We need the overload sensor for a 63 A breaker pole: an element that the load current heats, and that bends until it pushes the trip lever.

Coordinates: x upward from the pole's middle, y forward from the rail, z sideways from the pole's middle plane.

- **Foot:** held between y 2 and 7. A copper strip 8 mm wide lies on its upper side, with its face at x 20.6, and brings the current. A steel arc runner of the same width lies on the lower side.
- **Free end:** a copper braid 4 mm wide, centred on z 0, takes the current off the lower side from y 26.5 to 31.
- **Trip lever:** its 2 mm peg crosses above the element at x 22, y 29.1, from z -2 to 2.3. The lever's leg passes beside it at z 2.3 to 4.4, y 27.4 to 30.3, and must not be touched.

The air is at -5 to +40 °C. Quantity: 120,000 a year.

The current itself heats this part, so its resistance decides the loss. I chose a bimetal grade with a copper layer, at 0.17 µΩ m. The heated length between foot and braid is 19.5 mm, with a section of 8 × 1 mm. That gives 0.17 × 19.5/8 = 0.41 mΩ, and at 63 A a loss of 1.6 W. The temperature at which it trips must be tested.

The blank is a flat strip 29 mm long. It is 8 mm wide, like the strip and the runner, so the braze covers the full width of the foot. It is cut along the grain of the stock, the direction in which the bending is wanted.

The side that expands more is the lower one, at x 19.6. The shape doesn't show this, so a note at the head of the program says it, for the drawing to repeat. The other way round, the tip bends away from the peg, and an overload doesn't trip the pole. The notch is on one side only, so a wrong part can't be turned over; the stock must go into the die the right way up.

At the free end one side is cut back by 2 mm over the last 4.5 mm. This leaves 0.3 mm to the trip lever's leg, while the peg still lies over the metal. The remaining 6 mm are wide enough for the 4 mm braid. The cut starts where the braid starts, so it takes no width from the heated length except in its 2 mm slope.

CAD program (OpenSCAD, mm):

```openscad
// Bimetal. As wide as the strips; the trip lever's leg passes the notch at its tip.
// x = 0 is its lower side, which lies at x 19.6 in the pole; y and z are the pole's own.
// The lower side is the one that expands more, so the heated tip bends toward +x, to the trip lever's peg.

$fn = 96;

BAR_W = 8;
BRAID_W = 4;
BRAID_WELD = 4.5;
BIMETAL_Y = [2, 31];
BIMETAL_T = 1;
CORNER_R = 0.5;

foot = BIMETAL_Y[0];
tip = BIMETAL_Y[1];
half = BAR_W / 2;
neck = tip - BRAID_WELD;

// Sketch in Y and Z, looking along X.
module across(x = 0) {
    translate([x, 0, 0]) rotate([90, 0, 90]) children();
}

// A closed outline with its outer and inner corners rounded.
module outline(points, r) {
    offset(r = r) offset(r = -2 * r) offset(delta = r)
        polygon(points);
}

across(0)
    linear_extrude(BIMETAL_T)
        outline([
            [foot, -half],
            [tip, -half],
            [tip, BRAID_W / 2],
            [neck, BRAID_W / 2],
            [neck - 2, half],
            [foot, half]
        ], CORNER_R);
```
